Inside each rotor pod of a small drone, a nylon pinion on a horizontal motor shaft turns a vertical rotor shaft at a quarter of its speed, through this gear. With the crossing of the two axes as datum and z up, the pinion has 9 teeth of module 0.4, 20° pressure angle, a 2 mm face and a profile shift of 0.3, and the gear lies above it. The rotor shaft has a knurled seat, 1.6 across under the knurl, from z = -1.0 to 4.4. Bronze bushes face the gear at z = -2.1 and 5.5; they must take the rotor's 0.6 N of lift and the downward push when a propeller is pressed on. The pod leaves 8.5 of radius up to z = 4.4. The motor shaft, 1 across, ends 3.5 from the rotor shaft's axis. The gear turns at up to 9,500 rpm and carries 5.4 mN·m, with 12 at the peak. Annual demand is 800,000.

Four times nine teeth is 36, so the pitch diameter is 14.4 mm and the gear fits the pod with about 1 mm all round. Acetal moulds accurately, slides well on bronze and pairs well with a nylon pinion.

The teeth face down from a 1.1 mm web. Their spaces are widened to match the pinion's shifted, thicker teeth.

The 3.5 mm hub runs nearly from bush to bush, 7.47 mm long in a 7.6 mm gap. It therefore meets a bush in either direction after at most 0.13 mm, and the bushes, not the teeth, take lift and pressing force. Its small diameter also keeps it clear of the motor shaft's end.

The bore is 1.55 mm with limits of -0.03 and +0.035. At its widest, 1.585 mm, it is still smaller than the seat, so the knurl always bites.

CAD program (FreeCAD, mm):

```python
"""Crown gear. Straight bevel crown, 36 teeth, which face down; the origin is the apex of its cone."""

import math
import FreeCAD as App
import Part
from FreeCAD import Vector

PRESS = 0.05
MOTOR_Z = 5.6
MODULE, PINION_TEETH, CROWN_TEETH, FACE_WIDTH, SHIFT, BACKLASH, PRESSURE_ANGLE = 0.4, 9, 36, 2.0, 0.3, 0.08, 20
CROWN_BACK = 3.6  # above the apex of its cone
CROWN_SEAT_D = 1.6
BUSH_L = 2.3
BUSH_Z = (1.2, 11.1)
CROWN_HUB_D, CROWN_HUB_Z = 3.5, (BUSH_Z[0] + BUSH_L + 0.05, BUSH_Z[1] - 0.08)  # the hub meets a bush either way, while the teeth still run free


def turned(profile):
    """A revolve of (radius, height) about the z axis."""
    points = [Vector(r, 0, z) for r, z in profile]
    face = Part.Face(Part.makePolygon(points + points[:1]))
    return Part.makeSolid(face.revolve(Vector(0, 0, 0), Vector(0, 0, 1), 360))


def seat(d, mouth, floor):
    """A round seat or pilot hole without draft, with a lead-in at its mouth."""
    lead = math.copysign(min(0.3, d / 8), floor - mouth)
    return turned([(0, mouth - lead), (d / 2 + abs(lead), mouth - lead), (d / 2 + abs(lead), mouth), (d / 2, mouth + lead), (d / 2, floor), (0, floor)])


PINION_R, CROWN_R = MODULE * PINION_TEETH / 2, MODULE * CROWN_TEETH / 2
CONE_L = math.hypot(PINION_R, CROWN_R)
TOE = 1 - FACE_WIDTH / CONE_L
PRESSURE = math.radians(PRESSURE_ANGLE)


def crown_point(along, height, aside=0.0):
    """A point of the crown: along its pitch line (1 at the heel), above it toward the tooth's root, and aside."""
    return Vector(CROWN_R - height * PINION_R / CONE_L, aside, PINION_R + height * CROWN_R / CONE_L) * along


def gap(height):
    return (MODULE * (math.pi / 2 + 2 * SHIFT * math.tan(PRESSURE)) + BACKLASH * 1.5) / 2 - height * math.tan(PRESSURE)


tip, root = -0.6 * MODULE, 1.6 * MODULE
heel, toe = crown_point(1, tip), crown_point(TOE, tip)
z0, z1 = (z - MOTOR_Z for z in CROWN_HUB_Z)

crown = turned([(0, z0), (CROWN_HUB_D / 2 - 0.1, z0), (CROWN_HUB_D / 2, CROWN_BACK - 1.1), (toe.x - 0.25, CROWN_BACK - 1.1), (toe.x, toe.z), (heel.x, heel.z),
                (heel.x + 0.05, CROWN_BACK), (CROWN_HUB_D / 2, CROWN_BACK), (CROWN_HUB_D / 2 - 0.05, z1), (0, z1)])

sections = []
for f in (TOE - 0.08, 1.08):
    points = [crown_point(f, h, s * gap(h)) for h, s in ((tip - 0.1, -1), (root, -1), (root, 1), (tip - 0.1, 1))]
    sections.append(Part.makePolygon(points + points[:1]))
space = Part.makeLoft(sections, True, True)
spaces = [space.rotated(Vector(0, 0, 0), Vector(0, 0, 1), 360 / CROWN_TEETH * k) for k in range(CROWN_TEETH)]

crown = crown.cut(spaces)
crown = crown.cut(seat(CROWN_SEAT_D - PRESS, z1, z0 - 1))

result = crown
Part.show(result)
```
